Spanning 690 mm between two columns, this beam carries an 8 kg tool head on two 15 mm rails, 55 apart, and takes 110 N upward 160 mm ahead of it; 300 are needed a year. From the left end, mid-height and the motor's flange face, the belt's idler (6 mm adjustment) is at 27, its 10 mm pin between two M4 screws at ±15.5, and the motor (NEMA 23, 56.4 square, 56 deep, behind) at 657; the rails sit 13 ahead, a home sensor's M3 screws are at 46 and 54 and its 5 mm lead at 67, and a front cover's edges lie at ±40, 39 ahead, with no gap over 12 allowed to the belt. The head's carriage runs through that gap, its underside 29 ahead. Each column offers M6 screws at ±40, 1 ahead and 41 behind, dowels at ±40, 32 behind, and a rear face 57 behind; a 50 mm wide drag chain lies 51 up, centred 31 behind, on two M4 screws 91 along and 35 apart, and its cables rise between 35 and 79 along, 9 to 33 behind.

The beam is one 6063-T6 extrusion: an 8 mm web with rail ribs in front and two deep flanges behind. Only the rail seats, the motor's seat, the slots and the holes need cutting.

The motor sets the section. The flanges stand 62 mm apart round its 56.4 mm body and reach 57 mm back, so it disappears within the beam with 1 mm to spare behind. The chamber also carries cables.

Each flange is 18 mm thick but hollow, with solid metal left where the end screws and dowels enter. Bending is no concern: with a second moment of about 4 × 10⁶ mm⁴, 110 N at mid-span lifts it by less than 0.01 mm. Twist from the 160 mm lever matters more, and is to be measured.

Two front lips bring the gap to the cover's edges down to 11.6 mm. A raised track on top carries the chain.

The model, in CadQuery:

```python
"""Beam. x = 0 is the idler's axis, 27 from the left end; y points up from mid-height, and z ahead from the motor's flange face.

BEAM_BOLTS, BEAM_SLOT and the like are places in the whole machine, where y points to the rear and z up.
"""

import cadquery as cq

PITCH = {3: 0.5, 4: 0.7, 5: 0.8, 6: 1.0, 8: 1.25}
CLEAR = {3: 3.4, 4: 4.5, 5: 5.5, 6: 6.6}
DOWEL_SEAT = 5.98
DOWEL_L = 16
WEB = 8
SEAT = 13
RAIL_V = 27.5
RAIL_W = 15
RAIL_PITCH = 40
BLOCK = (42.1, 32, 16)
CARRIAGE_W = SEAT + BLOCK[2]
MOTOR_SCREWS = 47.14
MOTOR_PILOT = 38.1
IDLER_SCREW_V = 15.5
TENSION = 6
SENSOR_LEAD = 17
SENSOR_SCREWS = (30, 38)
RAIL_SEAT = (RAIL_V - RAIL_W / 2, RAIL_V + RAIL_W / 2 - 0.5)
RAIL_PIN, RAIL_PIN_SEAT = (3, 14), 2.98  # one rail of each pair is pushed against a row of these pins
GUARD_W = CARRIAGE_W - 0.6
X_SPAN, X_BED, X_RAIL, X_HOME = 630, (-27, 663), (-22, 658), 57
COLUMN_Y = (425, 521)
COLUMN_TOP = 495
CAP_T = 2
BEAM_Z, BEAM_HALF, BEAM_LIP, BEAM_FLANGE, WEB_Y = 446, 49, 5, 18, 464
BEAM_BOLTS = [(y, BEAM_Z + s * 40) for y in (463, 505) for s in (-1, 1)]
BEAM_DOWELS = [(496, BEAM_Z + s * 40) for s in (-1, 1)]
BEAM_SLOT = ((-310, -266), (473, 497))
X_IDLER = -318
CHAIN_HALF = 25
CHAIN_Y = 495
CHAIN_START = -230
CHAIN_BED = COLUMN_TOP + CAP_T  # the top of the raised track, as a height in the machine
CHAIN_SCREWS = [(24, -17.5), (24, 17.5)]  # from an end pin
LENGTH = X_BED[1] - X_BED[0]


def both(half):
    return -half, half


def drill(body, plane, points, d, depth):
    """Holes from a workplane; a negative depth goes against its normal."""
    return body.cut(plane.pushPoints(points).circle(d / 2).extrude(depth))


def tap(body, plane, points, m, depth, way=1):
    """A blind thread, and the tap drill's hole three pitches deeper."""
    body = drill(body, plane, points, m - PITCH[m], way * (depth + 3 * PITCH[m]))
    return drill(body, plane, points, m, way * depth)


def dowel_seats(body, x, points, way):
    """Blind holes that grip half a dowel, and end in the drill's point."""
    depth = DOWEL_L / 2 + 2
    body = drill(body, cq.Workplane("YZ", origin=(x, 0, 0)), points, DOWEL_SEAT, way * depth)
    r, inward = DOWEL_SEAT / 2, cq.Vector(way, 0, 0)
    for y, z in points:
        body = body.cut(cq.Solid.makeCone(r, 0.3, 1.4, cq.Vector(x + way * depth, y, z), inward))
        body = body.cut(cq.Solid.makeCone(r + 0.3, r, 0.3, cq.Vector(x, y, z), inward))
    return body


def bar(corners):
    """A polygon along the whole beam; a third number is that corner's radius."""
    body = (
        cq.Workplane("YZ", origin=(X_BED[0], 0, 0))
        .polyline([c[:2] for c in corners])
        .close()
        .extrude(LENGTH)
    )
    for y, z, *radius in corners:
        if radius:
            corner = cq.selectors.NearestToPointSelector((sum(X_BED) / 2, y, z))
            body = body.edges(corner).fillet(radius[0])
    return body


def mirrored(half):
    """A whole outline from its right half."""
    return half + [(-c[0], *c[1:]) for c in reversed(half)]


def rail_holes(ends):
    count = int((ends[1] - ends[0] - 12) // RAIL_PITCH) + 1
    return [sum(ends) / 2 + RAIL_PITCH * (k - (count - 1) / 2) for k in range(count)]


def rail_pins():
    holes = rail_holes(X_RAIL)
    return [(holes[k], RAIL_V + (RAIL_W + RAIL_PIN[0]) / 2) for k in (0, len(holes) // 2 + 1, -1)]


def axis_features(body):
    """The motor's seat, the idler's slots, and the holes for rails and home sensor."""
    flange = cq.Workplane("XY")
    body = drill(body, flange, [(X_SPAN, 0)], MOTOR_PILOT + 0.1, WEB)
    motor_screws = [(X_SPAN + a, b) for a in both(MOTOR_SCREWS / 2) for b in both(MOTOR_SCREWS / 2)]
    body = drill(body, flange, motor_screws, 5, SEAT)
    body = body.cut(cq.Workplane("XY").slot2D(TENSION + 11, 11).extrude(WEB))
    body = body.cut(
        cq.Workplane("XY")
        .pushPoints([(0, v) for v in both(IDLER_SCREW_V)])
        .slot2D(TENSION + CLEAR[4], CLEAR[4])
        .extrude(WEB)
    )
    body = drill(body, cq.Workplane("XY", origin=(0, 0, WEB)), rail_pins(), RAIL_PIN_SEAT, -WEB)
    rail_screws = [(u, v) for u in rail_holes(X_RAIL) for v in both(RAIL_V)]
    body = tap(body, cq.Workplane("XY", origin=(0, 0, SEAT)), rail_screws, 3, 8, -1)
    body = drill(body, flange, [(X_HOME - u, 0) for u in SENSOR_SCREWS], 3, WEB)
    return drill(body, flange, [(X_HOME - SENSOR_LEAD, 0)], 5.5, WEB)


def rib():
    """A rail's seat, from outside inward."""
    inner, outer = RAIL_SEAT
    return [(outer, WEB), (outer, SEAT), (inner, SEAT), (inner, WEB)]


def beam_profile():
    """Two lips in front of the web, two hollow flanges behind it."""
    back, lip, inner = WEB_Y - COLUMN_Y[1], GUARD_W, BEAM_HALF - BEAM_FLANGE
    body = bar(mirrored([
        (inner, 0, 1),
        (inner, back, 1),
        (BEAM_HALF, back, 1),
        (BEAM_HALF, lip, 2),
        (BEAM_HALF - BEAM_LIP, lip, 1),
        (BEAM_HALF - BEAM_LIP, WEB),
        *rib(),
    ]))
    track, front = CHAIN_BED - BEAM_Z, WEB_Y - CHAIN_Y + CHAIN_HALF + 1
    body = body.union(bar([(BEAM_HALF - 2, back), (track, back, 1), (track, front, 1), (BEAM_HALF - 2, front)]))
    for w, length in ((-15.5, 21), (-50, 6)):
        hollows = (
            cq.Workplane("YZ", origin=(X_BED[0], 0, 0))
            .pushPoints([(v, w) for v in both(inner + BEAM_FLANGE / 2)])
            .rect(BEAM_FLANGE - 8, length)
            .extrude(LENGTH)
            .edges("|X")
            .fillet(2)
        )
        body = body.cut(hollows)
    return body


def make_beam():
    beam = axis_features(beam_profile())
    for u, way in zip(X_BED, (1, -1)):
        end = cq.Workplane("YZ", origin=(u, 0, 0))
        beam = tap(beam, end, [(z - BEAM_Z, WEB_Y - y) for y, z in BEAM_BOLTS], 6, 13, way)
        beam = dowel_seats(beam, u, [(z - BEAM_Z, WEB_Y - y) for y, z in BEAM_DOWELS], way)
    (x0, x1), (y0, y1) = BEAM_SLOT
    slot = (
        cq.Workplane("XZ", origin=(0, CHAIN_BED - BEAM_Z, 0))
        .center((x0 + x1) / 2 - X_IDLER, WEB_Y - (y0 + y1) / 2)
        .rect(x1 - x0, y1 - y0)
        .extrude(BEAM_FLANGE + CAP_T)
        .edges("|Y")
        .fillet(6)
    )
    beam = beam.cut(slot)
    track = cq.Workplane("XZ", origin=(0, CHAIN_BED - BEAM_Z, 0))
    return drill(beam, track, [(CHAIN_START - u - X_IDLER, WEB_Y - CHAIN_Y - y) for u, y in CHAIN_SCREWS], 4, 8)


result = make_beam()
```
